- Base of a walking robot's right foot.
- Datum: below the ankle axis, mid-leg; x outward, y back.
- On top, with M5 threads in their undersides: two ankle cheeks (x = ±30; y = −122, −13, 34; a Ø5 dowel at y = −3); a spine, 30 wide (x = 0; y = −148, −100, −50); a balance bar (x = ±16; y = 30, 43).
- Toe switch block: M3 screws at x = ±11, y = −172. Switch barrels, M10, at x = 0, y = −172 and 39.
- Rubber pads go under toe and heel; this part itself may not touch the floor.
- The robot's middle is at x = −68. The other foot's bar passes as far as x = −44, behind y = −146.
- Loads: 162 N of weight; the ankle drive pulls the spine up with 1,000 N peak at y = −56, and the cheeks hold it down.
- Indoors. One a year.

Every neighbour bolts to one flat face, so the sole is a 5 mm 6061 plate, laser-cut, then milled and drilled. All M5 screws are countersunk from below, to leave the underside flat for the pads.

The inner edge is at x = −37, 7 clear of the other foot's bar. Ahead of y = −166 that bar never comes, so a tab reaches to −61 and widens the support at the toe. The plate runs from y = −184 to 51.

The worst load is the drive's pull. If the 39 mm strip round the rear spine screw carries it all, bending is 500 N × 30 mm / 126 mm³ = 119 MPa through the countersunk hole, at peak thrust only.

Windows between the spine's screws and under the ankle, and a 3 mm deep groove near the outer edge, save mass. Press-fitted dowels place the cheeks, so the bearings in them line up.

The model, in CadQuery:

```python
"""Sole right. The sizes below have x outward, as in the brief; side = -1 turns them over, so the model's x runs inward and its tab points to +x.
z = 0 is the floor, and the plate's underside is at z = 2."""

import cadquery as cq

CLEAR = {2: 2.4, 3: 3.4, 4: 4.5, 5: 5.5}
SINK = 2.24  # ISO 10642 head over thread diameter
DOWEL_SEAT = 4.98
TUBE = 50
FORK = TUBE / 2  # the cheeks' inner faces
CHEEK_T = 10
CHEEK_BLEND = 5.5
PAD_T, SOLE_T, TOE, HEEL = 2, 5, -184, 51
SOLE_Z = PAD_T + SOLE_T
SOLE_OUT, SOLE_WAIST, SOLE_IN, TOE_IN, TOE_TAB, SOLE_LAND, SOLE_CORNER = 52, 49, -37, -61, 18, 28, 3  # x runs outward from the leg's centre
HEEL_BAR_Y = {1: 14, -1: 72}
CRANK_SCREW_X = 16
CRANK_SCREW_Y = (30, 43)
SOLE_GROOVE_X, SOLE_GROOVE_W, SOLE_GROOVE_DEPTH, SOLE_WINDOW = 41.5, 9, 3, (36, 40)
SOLE_SLOT = (24, 32)  # under the spine, between its screws
ANKLE_CHEEK_SCREWS, ANKLE_DOWEL = (-122, -13, 34), -3
SPINE_SCREWS = (-148, -100, -50)
BLOCK_HOLES = 22
BLOCK_IN = 12
FLOOR_SWITCHES = (TOE + BLOCK_IN, HEEL - BLOCK_IN)
FLOOR_SWITCH_D = 10

CHEEK_X = FORK + CHEEK_T / 2
CHEEK_SCREWS = [(s * CHEEK_X, y) for s in (1, -1) for y in ANKLE_CHEEK_SCREWS]
HEEL_BAR_SCREWS = {1: [(s * CHEEK_X, HEEL_BAR_Y[1]) for s in (1, -1)], -1: [(s * CRANK_SCREW_X, y) for s in (1, -1) for y in CRANK_SCREW_Y]}
SOLE_SCREWS = {side: [(0, y) for y in SPINE_SCREWS] + HEEL_BAR_SCREWS[side] for side in (1, -1)}
BLOCKS = {1: FLOOR_SWITCHES, -1: FLOOR_SWITCHES[:1]}  # the right heel's switch sits in its bar
BLOCK_SCREWS = {side: [(s * BLOCK_HOLES / 2, y) for s in (1, -1) for y in BLOCKS[side]] for side in (1, -1)}


def sole_outline(side, back):
    """The sole from its toe to back, with the tab on its inner side."""
    return [(side * x, y) for x, y in ((TOE_IN, TOE), (SOLE_OUT, TOE), (SOLE_OUT, back), (SOLE_IN, back), (SOLE_IN, TOE + TOE_TAB), (TOE_IN, TOE + TOE_TAB))]


def opening(width, length, points):
    """Round-cornered cutters through the plate, centred on points."""
    return (
        cq.Workplane("XY", origin=(0, 0, PAD_T))
        .pushPoints(points)
        .rect(width, length)
        .extrude(SOLE_T)
        .edges("|Z")
        .fillet(CHEEK_BLEND)
    )


side = -1

middle, waist = (TOE + HEEL) / 2, HEEL - TOE - 2 * SOLE_LAND
sole = (
    cq.Workplane("XY", origin=(0, 0, PAD_T))
    .polyline(sole_outline(side, HEEL))
    .close()
    .extrude(SOLE_T)
    .edges("|Z")
    .fillet(SOLE_CORNER)
    .cut(opening(SOLE_LAND, waist, [(side * (SOLE_WAIST + SOLE_LAND / 2), middle)]))
    .cut(opening(*SOLE_WINDOW, [(0, 0)]))
    .cut(opening(*SOLE_SLOT, [(0, (a + b) / 2) for a, b in zip(SPINE_SCREWS, SPINE_SCREWS[1:])]))
)

# a groove leaves a rib along the outer edge
groove = (
    cq.Workplane("XY", origin=(side * SOLE_GROOVE_X, middle, SOLE_Z))
    .slot2D(waist, SOLE_GROOVE_W, 90)
    .extrude(-SOLE_GROOVE_DEPTH)
)
sole = sole.cut(groove)

# the underside's workplane has its y turned over
sole = (
    sole.faces("<Z")
    .workplane(origin=(0, 0, PAD_T))
    .pushPoints([(x, -y) for x, y in SOLE_SCREWS[side] + CHEEK_SCREWS])
    .cskHole(CLEAR[5], SINK * 5, 90)
)

for d, points in (
    (DOWEL_SEAT, [(CHEEK_X, ANKLE_DOWEL), (-CHEEK_X, ANKLE_DOWEL)]),
    (3, BLOCK_SCREWS[side]),
    (FLOOR_SWITCH_D + 0.5, [(0, y) for y in FLOOR_SWITCHES]),
):
    sole = sole.faces(">Z").workplane(origin=(0, 0, SOLE_Z)).pushPoints(points).hole(d)

result = sole
```
